Between a robot's tool plate and its pneumatic gripper we need a mount, which is built for each robot cell. Measure x forward from the plate's face, y and z from the flange's axis. The plate has holes for M6 screws at y = ±14, z = -2 and 16, and for 6 mm dowels at y = 0, z = -2 and 20. The gripper is 30 mm long and 82 wide, from x = 64 to 94 and z = -8 to 19. It bolts up from below against its top face: two M5 screws at x = 72, y = ±30, and 6 mm dowels at y = ±17. Two air fittings, 10 mm thick, stick out 17 mm from its back at y = -33, z = -0.5 and 11.5. Their hoses need a clip with one M3 screw near x = 31, facing -y. For strength, assume the robot's whole 12 kg hangs at x = 160. Light weight helps.

The mount has to hold an upright plate at one end and hang a gripper under the other, so it is an angle: a block at the back and a shelf in front. Milled from 6061-T6 it is light, and needs no tool of its own.

The block is 38 mm high, which takes both rows of M6 threads and the dowels. The shelf is 9 mm thick and starts at x = 36. Its underside, at z = 19, is the gripper's seat.

Two side pockets narrow the piece to 42 mm as far as x = 62. That saves weight, lets the air fittings and hoses pass, and leaves a flat flank for the hose clip.

The weakest place is the narrow shelf where it leaves the block. There 118 N × 124 mm = 14.6 N m act on 42 × 9²/6 = 567 mm³, which makes 26 MPa.

Of the gripper's two dowels, one fits a hole and the other a slot.

The part in FreeCAD (millimetres):

```python
"""Gripper mount. Here x counts from the robot's flange, so the plate's face lies at x = 178; y and z are the brief's."""

import math
import FreeCAD as App
import Part
from FreeCAD import Vector


def grid(us, vs):
    return [(u, v) for u in us for v in vs]


PITCH = {3: 0.5, 4: 0.7, 5: 0.8, 6: 1.0, 8: 1.25, 10: 1.5, 12: 1.75, 16: 2.0, 20: 1.5}
DOWEL_HOLE = 6.02  # of a pair of dowels, one slips into a hole and one into a slot
UPRIGHT_SLOT = (DOWEL_HOLE, 8, 3)
DRILL_POINT = 140
MOUNT_X = 178
MOUNT_SCREWS, MOUNT_DOWELS = grid((-14, 14), (-2, 16)), grid((0,), (-2, 20))
MOUNT_END, MOUNT_W, MOUNT_Z = 279, 86, (-10, 28)
GRIPPER_Z = (-8, 19)
GRIPPER_SCREWS, GRIPPER_DOWELS = grid((250,), (-30, 30)), grid((250,), (-17, 17))
HOSE_CLIP_AT, HOSE_CLIP_Y = (209, 5.5), (-21, -39)  # the clip takes the pull of the hoses off the fittings


def pocket(size, start, end, place):
    """size: width, height and the radius of the corners."""
    width, height, radius = size
    arcs = []
    for sx, sy, turn in ((1, 1, 0), (-1, 1, 90), (-1, -1, 180), (1, -1, 270)):
        x = place[0] + sx * (width / 2 - radius)
        y = place[1] + sy * (height / 2 - radius)
        arcs.append([
            Vector(x + radius * math.cos(math.radians(a)), y + radius * math.sin(math.radians(a)), start)
            for a in (turn, turn + 45, turn + 90)
        ])
    edges = []
    for arc, following in zip(arcs, arcs[1:] + arcs[:1]):
        edges.append(Part.Arc(*arc).toShape())
        edges.append(Part.LineSegment(arc[2], following[0]).toShape())
    return Part.Face(Part.Wire(edges)).extrude(Vector(0, 0, end - start))


def drill(size, depth, mouth, into):
    """A blind hole with the drill's point beyond its depth."""
    point = size / 2 / math.tan(math.radians(DRILL_POINT / 2))
    return [
        Part.makeCylinder(size / 2, depth, mouth, into),
        Part.makeCone(size / 2, 0, point, mouth + into * depth, into),
    ]


def tap(size, depth, mouth, into):
    """The drill goes 2.5 pitches ahead of the tap."""
    pitch = PITCH[size]
    thread = Part.makeCylinder(size / 2, depth, mouth, into)
    return [thread] + drill(size - pitch, depth + 2.5 * pitch, mouth, into)


X, Y, Z = Vector(1, 0, 0), Vector(0, 1, 0), Vector(0, 0, 1)
top = MOUNT_Z[1]

piece = Part.makeBox(MOUNT_END - MOUNT_X, MOUNT_W, MOUNT_Z[1] - MOUNT_Z[0], Vector(MOUNT_X, -MOUNT_W / 2, MOUNT_Z[0]))

piece = piece.cut(pocket((80, 110, 11), MOUNT_Z[0], GRIPPER_Z[1], (254, 0)))
for place in grid((195,), (-41, 41)):
    piece = piece.cut(pocket((90, 40, 9), top, MOUNT_Z[0] - 0.5, place))
piece = piece.cut(pocket(UPRIGHT_SLOT, top, GRIPPER_Z[1] - 1, GRIPPER_DOWELS[1]))

holes = []
for x, y in GRIPPER_SCREWS:
    holes += tap(5, top - GRIPPER_Z[1] + 2, Vector(x, y, top), -Z)
x, y = GRIPPER_DOWELS[0]
holes.append(Part.makeCylinder(DOWEL_HOLE / 2, top - GRIPPER_Z[1] + 1, Vector(x, y, top), -Z))
for x, y in [*grid((267,), (-29, 0, 29)), (205, 0)]:
    holes += drill(4.2, 6, Vector(x, y, top), -Z)
for y, z in MOUNT_SCREWS:
    holes += tap(6, 14, Vector(MOUNT_X, y, z), X)
for y, z in MOUNT_DOWELS:
    holes += drill(6, 9, Vector(MOUNT_X, y, z), X)
holes += tap(3, 8, Vector(HOSE_CLIP_AT[0], HOSE_CLIP_Y[0], HOSE_CLIP_AT[1]), Y)
for y, z in grid((-22, 22), (23.5,)):
    holes += drill(5, 8, Vector(MOUNT_END, y, z), -X)
holes += drill(5, 8, Vector(262, -MOUNT_W / 2, 23.5), Y)
holes += drill(5, 8, Vector(262, MOUNT_W / 2, 23.5), -Y)

for hole in holes:
    piece = piece.cut(hole)

result = piece.removeSplitter()
Part.show(result)
```
